Under each foot plate lie four force sensors, and they alone should feel the wearer's weight. Fill the space around them, 8 mm high, so that the sole stays even and the sensors' leads are kept in place.

Right foot, seen from above; x forward, y to the inner side, from the foot's centre line:

- Sole: 295 × 112 mm with half-round ends, x −80 to 215.
- Sensors: 20 mm across, at (−57, ±20) and (140, ±28).
- Steel flange: 8 mm thick, x −40 to 18, coming in from the outer side to y −3.
- Each sensor has two 0.6 mm leads, which leave it toward the centre line and all run to the flange at x −11.

The layer is bonded to the plate above and a soft sheet below. The left foot is the mirror image. One for each foot, 80 a year in all.

Anything firm here would steal load from the sensors, so the layer is soft foam, cut from 8 mm sheet. The cut is the same through the whole thickness; turned over, the piece fits the left foot, and one shape serves both.

The sensors sit in 20.5 mm holes. A 5 mm wide lane runs along the centre line from the heel pair to the front pair, with a cross lane at each end. The leads lie in these lanes, where the foam can't press on them, and reach the flange from both sides.

The flange's cut-out is 59 mm wide and ends on the centre line, 3 mm past the flange, so the leads can turn in there. Round toe, heel and inner side the foam stays joined, so it is handled and bonded as one piece.

The part in FreeCAD (millimetres):

```python
"""Sensor layer."""

import FreeCAD as App
import Part
from FreeCAD import Vector

STIRRUP_T = 8
STIRRUP_BASE = 58
FOOT_BLOCK_X = -11
FOOT_R, HEEL_X, TOE_X = 56, -80, 215
CELL_D, CELL_WAY = 20, 5
CELLS = [(x, s * y) for x, y in ((-57, 20), (140, 28)) for s in (-1, 1)]  # force sensors


def sole_outline(inset=0):
    r = FOOT_R - inset
    x0, x1 = HEEL_X + FOOT_R, TOE_X - FOOT_R
    return Part.Face(Part.Wire([
        Part.LineSegment(Vector(x0, -r, 0), Vector(x1, -r, 0)).toShape(),
        Part.Arc(Vector(x1, -r, 0), Vector(x1 + r, 0, 0), Vector(x1, r, 0)).toShape(),
        Part.LineSegment(Vector(x1, r, 0), Vector(x0, r, 0)).toShape(),
        Part.Arc(Vector(x0, r, 0), Vector(x0 - r, 0, 0), Vector(x0, -r, 0)).toShape(),
    ]))


def block(x, y, length, width):
    """A cutter through the layer, from its low corner."""
    return Part.makeBox(length, width, STIRRUP_T + 2, Vector(x, y, -STIRRUP_T / 2 - 1))


(heel, heel_y), (fore, fore_y) = CELLS[1], CELLS[3]
layer = sole_outline().extrude(Vector(0, 0, STIRRUP_T))
layer.translate(Vector(0, 0, -STIRRUP_T / 2))

# for the stirrup's flange
layer = layer.cut(block(FOOT_BLOCK_X - (STIRRUP_BASE + 1) / 2, -2 * FOOT_R, STIRRUP_BASE + 1, 2 * FOOT_R))
layer = layer.cut(block(heel, -CELL_WAY / 2, fore - heel, CELL_WAY))
for x, y in ((heel, heel_y), (fore, fore_y)):
    layer = layer.cut(block(x - CELL_WAY / 2, -y, CELL_WAY, 2 * y))
for x, y in CELLS:
    cell = Part.makeCylinder(CELL_D / 2 + 0.25, STIRRUP_T + 2, Vector(x, y, -STIRRUP_T / 2 - 1))
    # the cylinder's seam goes in the open way
    cell.rotate(Vector(x, y, 0), Vector(0, 0, 1), -90 if y > 0 else 90)
    layer = layer.cut(cell)

result = layer.removeSplitter()
Part.show(result)
```
